- Right-hand side wall of a hanging camera carriage; joins its top plate, covers, electronics and light bars. It carries about 40 N.
- Datum: carriage middle, at the light bars' top. x right, y rear, z up, mm.
- Top plate: underside at z 189, M4 screws from above at x 126, y ±72.
- Covers: inner faces at y ±128.5, M3 screws at (x 117, z 157) and (x 126, z 101), front and rear.
- Against the inside, M4 at (y, z): electronics (55, 70), (55, 158); camera plate (−60, 34), (−60, 62).
- Against the outside: light-bar bracket, M4 at (±30, 12).
- Outer face at x 137.
- Leads leave through the wall at y 93, z 87 to 141.
- An 8 mm switch hangs at x 124, y −29, down to z 172.
- Guide-roller bolts: heads 10 mm wide and 6 high, under the top plate at x 114, y ±44.4.
- Greenhouse damp; 20 a year.

The wall meets neighbours on four sides, so it is one sheet with three flanges: 2 mm 5052, laser-cut, bent three times and powder-coated. Bending gives the stiffness that a flat 2 mm wall lacks.

The top flange lies under the plate and has press-in M4 nuts, since a spanner can't get in there. It is notched to y ±52, round the switch and the heads of the roller bolts. The switch alone needs a notch to y ±35 only, but beyond that the flange's edge at x 119 would touch the bolts' heads, with no gap for paint or tolerance. The longer notch clears them by almost 5 mm, and still leaves 20 mm to the middle of each nut. The front and rear flanges stand 14 mm inside the covers. They hold 16 mm press-in standoffs, so the covers come off with four screws each and no loose nuts. These flanges are 18 mm wide, and widen to 28 mm above z 140 to reach the upper screws.

The light-bar bracket also gets press-in nuts; electronics and camera plate bring their own, so the wall has 4.5 mm holes for them. A window from y 80 to 104 and z 70 to 160 lets the leads out. A larger one opens the middle of the web.

The model, in build123d:

```python
"""Right frame."""

from build123d import *

UP = (0, 0, 1)
RIGHT = (1, 0, 0)
FRONT = (0, -1, 0)
REAR = (0, 1, 0)
SIDES = (-1, 1)
CUT = Mode.SUBTRACT
CLEAR = {3: 3.4, 4: 4.5, 5: 5.5, 6: 6.6, 8: 9, 10: 11}  # ISO 273 clearance holes
CLINCH_HOLE = {3: 4.2, 4: 5.4}  # for self-clinching standoffs and nuts
SHEET, PLATE, BEND_R = 2, 5, 2
COVER_T = 1.5
COVER_Y = 130
COVER_POST = 16
COVER_SCREWS = [(117, 157), (126, 101)]
FRAME_X, FRAME_FOOT, FRAME_SHOULDER, FRAME_FLANGE, FRAME_EAR, FRAME_EAR_Z = 137, 2, 172, 18, 28, 140
FRAME_Y = COVER_Y - COVER_T - COVER_POST + SHEET
FRAME_WINDOWS = {-1: [(-98, 20, 28, 108), (-50, -8, 122, 166)], 1: [(-40, 36, 28, 166), (80, 104, 70, 160)]}  # y0, y1, z0, z1
FRAME_SIGHT_HOLES, FLANGE_HOLE, EYE_AT = [(5, 152), (59, 117)], (126, 18), (-74, 126)
TOP_Z, TOP_Y, TOP_SCREW = 194, 84, (126, 72)
UNDER_Z = TOP_Z - PLATE
SWITCH_X = 124
TOP_NOTCH = 52  # half its length; it clears the switch and the heads of the roller bolts
ANGLE_HOLE = 12
ANGLE_SCREW_Y = 30
INNER_SCREWS = [(-60, 34), (-60, 62)]
RANGE_SCREWS = [(60, 27), (60, 39)]
BASE_SCREWS = [(55, 70), (55, 158)]


def facing(x, y, z, way=UP, side=None):
    """A place whose z points along way."""
    return Plane((x, y, z), side or (REAR if abs(way[0]) == 1 else RIGHT), way).location


def block(xs, ys, zs, mode=Mode.ADD):
    with Locations((min(xs), min(ys), min(zs))):
        Box(*(abs(b - a) for a, b in (xs, ys, zs)), align=Align.MIN, mode=mode)


def disc(d, z0, z1, mode=Mode.ADD):
    with Locations((0, 0, (z0 + z1) / 2)):
        Cylinder(d / 2, abs(z1 - z0), mode=mode)


def holes(spots, way, d, depth):
    """Holes from the spots, on a face that looks along way."""
    with Locations(*[facing(*spot, way) for spot in spots]):
        disc(d, -depth, 0, CUT)


def folded(plane, points, t, length, r=BEND_R):
    """A strip of thickness t folded along the mid-line through points, and extruded by length."""
    with BuildSketch(plane) as section:
        with BuildLine():
            FilletPolyline(*points, radius=r + t / 2)
        trace(line_width=t)
    extrude(section.sketch, amount=length, dir=plane.z_dir)


def round_corners(part, t, r, where=lambda point: True):
    """Rounds the corners of a sheet's outline."""
    fillet([e for e in part.edges().filter_by(GeomType.LINE) if abs(e.length - t) < 1e-4 and where(e.center())], r)


hand = 1

x, y, bend = hand * (FRAME_X - SHEET / 2), FRAME_Y - SHEET / 2, BEND_R + SHEET
ear, flange, outer = hand * (FRAME_X - FRAME_EAR), hand * (FRAME_X - FRAME_FLANGE), (hand, 0, 0)
with BuildPart() as frame:
    folded(Plane.XY.offset(FRAME_FOOT), [(ear, -y), (x, -y), (x, y), (ear, y)], SHEET, FRAME_SHOULDER - FRAME_FOOT)
    block((ear, flange), (-FRAME_Y, FRAME_Y), (FRAME_FOOT, FRAME_EAR_Z), CUT)
    folded(Plane.XZ.offset(-TOP_Y), [(x, FRAME_SHOULDER), (x, UNDER_Z - SHEET / 2), (flange, UNDER_Z - SHEET / 2)], SHEET, 2 * TOP_Y)
    with BuildSketch(Plane.YZ.offset(x)):
        Polygon((bend - FRAME_Y, FRAME_SHOULDER), (FRAME_Y - bend, FRAME_SHOULDER), (TOP_Y, UNDER_Z - bend), (-TOP_Y, UNDER_Z - bend), align=None)
    extrude(amount=SHEET / 2, both=True)
    block((flange, hand * (SWITCH_X + 5)), (-TOP_NOTCH, TOP_NOTCH), (UNDER_Z - SHEET, UNDER_Z), CUT)
    round_corners(frame, SHEET, 2, lambda p: abs(p.X) < FRAME_X - bend - 1)
    with BuildSketch(Plane.YZ.offset(x)):
        for y0, y1, z0, z1 in FRAME_WINDOWS[hand]:
            with Locations((y0, z0)):
                RectangleRounded(y1 - y0, z1 - z0, 6, align=Align.MIN)
    extrude(amount=SHEET, both=True, mode=CUT)
    for way in (FRONT, REAR):
        holes([(hand * u, way[1] * FRAME_Y, z) for u, z in COVER_SCREWS], way, CLINCH_HOLE[3], SHEET)
    holes([(hand * FLANGE_HOLE[0], -FRAME_Y, FLANGE_HOLE[1])], FRONT, 5, SHEET)
    holes([(hand * TOP_SCREW[0], s * TOP_SCREW[1], UNDER_Z) for s in SIDES], UP, CLINCH_HOLE[4], SHEET)
    through = [(BASE_SCREWS + (INNER_SCREWS if hand > 0 else RANGE_SCREWS), CLEAR[4]), ([(s * ANGLE_SCREW_Y, ANGLE_HOLE) for s in SIDES], CLINCH_HOLE[4])]
    for spots, d in through + [(FRAME_SIGHT_HOLES, 12), ([EYE_AT], CLEAR[6])] * (hand < 0):
        holes([(hand * FRAME_X, *spot) for spot in spots], outer, d, SHEET)

result = frame.part
```
